Please design the piece that joins a prosthetic knee actuator's output to the thigh. Datum: the knee axis in the leg's middle plane.

The output faces inward at 27 mm: a 60 mm flange with an 18 mm pilot 5 mm long, nine M5 threads on 46 mm and a 4 mm dowel at the bottom. A bearing ring of 60 x 68 mm round it must be nipped. The fixed housing is 94 mm across; on the inner side its screw heads reach 32.7 mm, and the output lies in a 70 mm opening. The thigh's pyramid adapter sits 58 mm above the axis, with four M6 screws on a 36 mm square.

Travel is 120 degrees. Rubber end pads 51 mm above the axis start 19 mm ahead and 15 mm behind it, and are up to 22 mm wide; the front one's middle is 1.5 mm inward of the leg's middle plane, the rear one's 1 mm outward. An inertial sensor, 38 x 15 mm with two M2.5 screws 30 mm apart, goes on the inner face, 43 mm up.

Loads: 900 N down, 160 N sideways 310 mm above the axis, 69 N m drive torque. Two a year.

The output is on one side only, so the bracket is a single cheek with a bridge over the housing, milled from 7075-T6 plate and anodised. All that passes over the housing stays outside 49 mm radius, 2 mm clear of it. The cheek starts at 33.5 mm, just past the screw heads. Its 64 mm hub reaches in to the flange and overlaps the bearing ring to nip it.

The cheek is 12 mm thick, with its middle 39.5 mm off the load. It bends with 900 x 0.0395 + 160 x 0.266 = 78 N m. Under the 1.5 mm sensor pocket 45 x 10.5 mm remains, so the stress is 78,000 / 827 = 95 MPa. The drive's 69 N m bends the same section edgewise, 50 mm wide less the two M2.5 holes, and adds 69,000 / 3,900 = 18 MPa. That makes 113 MPa, about a quarter of yield. A 4 mm radius blends hub and bridge into the cheek.

The bridge is 12 mm deep at the M6 threads. Notches 23 mm long, between those threads, take the two pads. Nine blind 8.5 mm holes from the flange side lighten the hub.

The model, in build123d:

```python
"""Knee bracket. Origin on the knee axis in the leg's middle plane; x ahead, y up, z outward, so the inner side is at negative z."""

from collections import namedtuple
from math import acos, atan2, copysign, cos, degrees, hypot, radians, sin, sqrt
from build123d import *

BLEND = 3.5
LEAD_IN = 0.5
CUP_PCD = 30
ROLLER_FACE = -27
OUTPUT_D = 64
OUTPUT_PCD = 46
OUTPUT_PILOT = 18
CHEEK_IN = -33.5
CHEEK_OUT = -45.5
OUTPUT_SINK = 13
SWING_R, ROOT_R = 49, 4  # all that passes over the housing stays outside the first; the second blends hub and arm into the cheek
LEVER_HOLLOWS = (8.5, 14.5)  # diameter and depth of the holes that lighten a lever's hub from the flange's side, between its screws
BRIDGE_HALF, BRIDGE_UNDER, BRIDGE_TOP, BRIDGE_OUT = 25, 43.5, 58, 36
CHEEK_POCKET, CHEEK_POCKET_DEPTH = (42, 18, 43), 1.5  # width, height, centre
PYRAMID_SQUARE = 36  # four-hole prosthetic adapter: M6 on a 36 mm square
KNEE_PAD_R = 51
NOTCH_L, EXTENSION_NOTCH, FLEXION_NOTCH = 23, (19, -1.5), (-15, 1)  # in the bridge, between the pyramid's screws: length; floor and middle
THREADS = {2.5: (0.45, 2.9, 4.5, 2), 3: (0.5, 3.4, 5.5, 2.5), 4: (0.7, 4.5, 7, 3), 5: (0.8, 5.5, 8.5, 4), 6: (1, 6.6, 10, 5), 8: (1.25, 9, 13, 6), 12: (1, 13, 18, 10)}
DOWEL, DOWEL_PLAY = (4, 10), 0.07
UP, DOWN = (Align.CENTER, Align.CENTER, Align.MIN), (Align.CENTER, Align.CENTER, Align.MAX)


def turned(x, y, angle):
    a = radians(angle)
    return x * cos(a) - y * sin(a), x * sin(a) + y * cos(a)


def bolt_circle(d, count, z, start=0):
    return [(*turned(d / 2, 0, start + 360 * k / count), z) for k in range(count)]


def corners(size, z, y=0):
    return [(i * size[0] / 2, y + j * size[1] / 2, z) for i, j in ((1, 1), (-1, 1), (-1, -1), (1, -1))]


def tangent(radius, point, side):
    """Where a line from the point touches a circle about the origin."""
    return turned(radius, 0, degrees(atan2(point[1], point[0]) + side * acos(radius / hypot(*point))))


def half_section(*steps):
    """The section of a round piece from its corners (diameter, z) or (diameter, z, chamfer)."""
    points, ring = [], [Vector(s[0] / 2, s[1]) for s in steps]
    for k, step in enumerate(steps):
        here = ring[k]
        points += [here + (other - here).normalized() * step[2] for other in (ring[k - 1], ring[(k + 1) % len(ring)])] if len(step) > 2 else [here]
    return Face(Wire.make_polygon([(p.X, 0, p.Y) for p in points]))


Holes = namedtuple("Holes", "name at way kind d depth through counterbore countersink", defaults=(False, None, None))


def core(holes):
    """Diameter and depth of the drill that goes first."""
    if holes.kind == "tap":
        return holes.d - THREADS[holes.d][0], holes.depth + 4 * THREADS[holes.d][0]
    return (round(holes.d - 0.2, 1), holes.depth + 1) if holes.kind == "ream" else (holes.d, holes.depth)


def cut_holes(*patterns):
    """Cuts drilled, tapped and reamed holes into the part that is being built."""
    for holes in patterns:
        with Locations(*[Plane(mouth, z_dir=-Vector(holes.way)).location for mouth in holes.at]):
            Cylinder(holes.d / 2, holes.depth, align=DOWN, mode=Mode.SUBTRACT)
            if holes.counterbore:
                Cylinder(holes.counterbore[0] / 2, holes.counterbore[1], align=DOWN, mode=Mode.SUBTRACT)
            if holes.countersink:
                Cone(0, holes.countersink / 2, holes.countersink / 2, align=DOWN, mode=Mode.SUBTRACT)
            if not holes.through:
                d, depth = core(holes)
                Cylinder(d / 2, depth, align=DOWN, mode=Mode.SUBTRACT)
                with Locations((0, 0, -depth)):
                    Cone(0, d / 2, 0.3 * d, align=DOWN, mode=Mode.SUBTRACT)


IN, OUT = (0, 0, -1), (0, 0, 1)
CLEAR = {d: row[1] for d, row in THREADS.items()}
cup_circle = lambda z: bolt_circle(CUP_PCD, 9, z, 110)
output_circle = lambda z: bolt_circle(OUTPUT_PCD, 9, z, 90)
output_dowel = lambda z: bolt_circle(OUTPUT_PCD, 1, z, 270)
output_holes = lambda face: [Holes("output screws", output_circle(face), OUT, "drill", CLEAR[5], ROLLER_FACE - face, True, (10, OUTPUT_SINK + CHEEK_OUT - face)),
                             Holes("dowel", output_dowel(face), OUT, "ream", DOWEL[0] + DOWEL_PLAY, ROLLER_FACE - face, True)]
lever_holes = lambda face: Holes("lightening holes", cup_circle(ROLLER_FACE), IN, "drill", LEVER_HOLLOWS[0], LEVER_HOLLOWS[1] + CHEEK_OUT - face)
SENSOR_TAPS = Holes("inertial sensor screws", [(i * 15, CHEEK_POCKET[2], CHEEK_OUT + CHEEK_POCKET_DEPTH) for i in (1, -1)], OUT, "tap", 2.5, 5)
PYRAMID_TAPS = Holes("pyramid screws", [(x, BRIDGE_TOP, z) for x, z, _ in corners((PYRAMID_SQUARE,) * 2, 0)], (0, -1, 0), "tap", 6, 15, True)


def root_groove():
    with BuildSketch(Plane.XZ) as section:
        with Locations((OUTPUT_D / 2, CHEEK_IN)):
            RectangleRounded(SWING_R - OUTPUT_D / 2, 4 * ROOT_R, ROOT_R, align=Align.MIN)
    return section.sketch


def lever(cheek, face, arm, arm_end):
    """Adds a cheek with that outer face, its hub on the output flange and its arm over the housing to the part that is being built."""
    root = CHEEK_IN + ROOT_R
    extrude(Pos(0, 0, face) * cheek, amount=root - face, dir=OUT)
    revolve(root_groove(), Axis.Z, mode=Mode.SUBTRACT)
    extrude(Pos(0, 0, root) * arm, amount=arm_end - root, dir=OUT)
    with Locations((0, 0, root)):
        Cylinder(OUTPUT_D / 2, ROLLER_FACE - root, align=UP)
    revolve(half_section((0, face), (OUTPUT_PILOT + 2 * LEAD_IN, face), (OUTPUT_PILOT, face + LEAD_IN), (OUTPUT_PILOT, ROLLER_FACE - LEAD_IN), (OUTPUT_PILOT + 2 * LEAD_IN, ROLLER_FACE), (0, ROLLER_FACE)), Axis.Z, mode=Mode.SUBTRACT)
    cut_holes(*output_holes(face), lever_holes(face))


def bridge_outline():
    with BuildSketch() as outline:
        with Locations((0, (BRIDGE_UNDER + BRIDGE_TOP) / 2)):
            Rectangle(2 * BRIDGE_HALF, BRIDGE_TOP - BRIDGE_UNDER)
        Circle(SWING_R, mode=Mode.SUBTRACT)
    return outline.sketch


def cheek_outline():
    x, y = tangent(OUTPUT_D / 2, (BRIDGE_HALF, sqrt(SWING_R**2 - BRIDGE_HALF**2)), -1)
    with BuildSketch() as outline:
        Circle(OUTPUT_D / 2)
        with BuildLine():
            Polyline((x, y), (BRIDGE_HALF, sqrt(SWING_R**2 - BRIDGE_HALF**2)), (BRIDGE_HALF, BRIDGE_TOP), (-BRIDGE_HALF, BRIDGE_TOP), (-BRIDGE_HALF, sqrt(SWING_R**2 - BRIDGE_HALF**2)), (-x, y), close=True)
        make_face()
    return outline.sketch


def cheek_pocket():
    with BuildSketch() as outline:
        with Locations((0, CHEEK_POCKET[2])):
            RectangleRounded(*CHEEK_POCKET[:2], BLEND)
    return outline.sketch


with BuildPart() as part:
    lever(cheek_outline(), CHEEK_OUT, bridge_outline(), BRIDGE_OUT)
    extrude(Pos(0, 0, CHEEK_OUT) * cheek_pocket(), amount=CHEEK_POCKET_DEPTH, dir=OUT, mode=Mode.SUBTRACT)
    with Locations(*[(floor + copysign(BRIDGE_HALF / 2, floor), KNEE_PAD_R, middle) for floor, middle in (EXTENSION_NOTCH, FLEXION_NOTCH)]):
        Box(BRIDGE_HALF, BRIDGE_HALF, NOTCH_L, mode=Mode.SUBTRACT)
    cut_holes(PYRAMID_TAPS, SENSOR_TAPS)

result = part.part
```
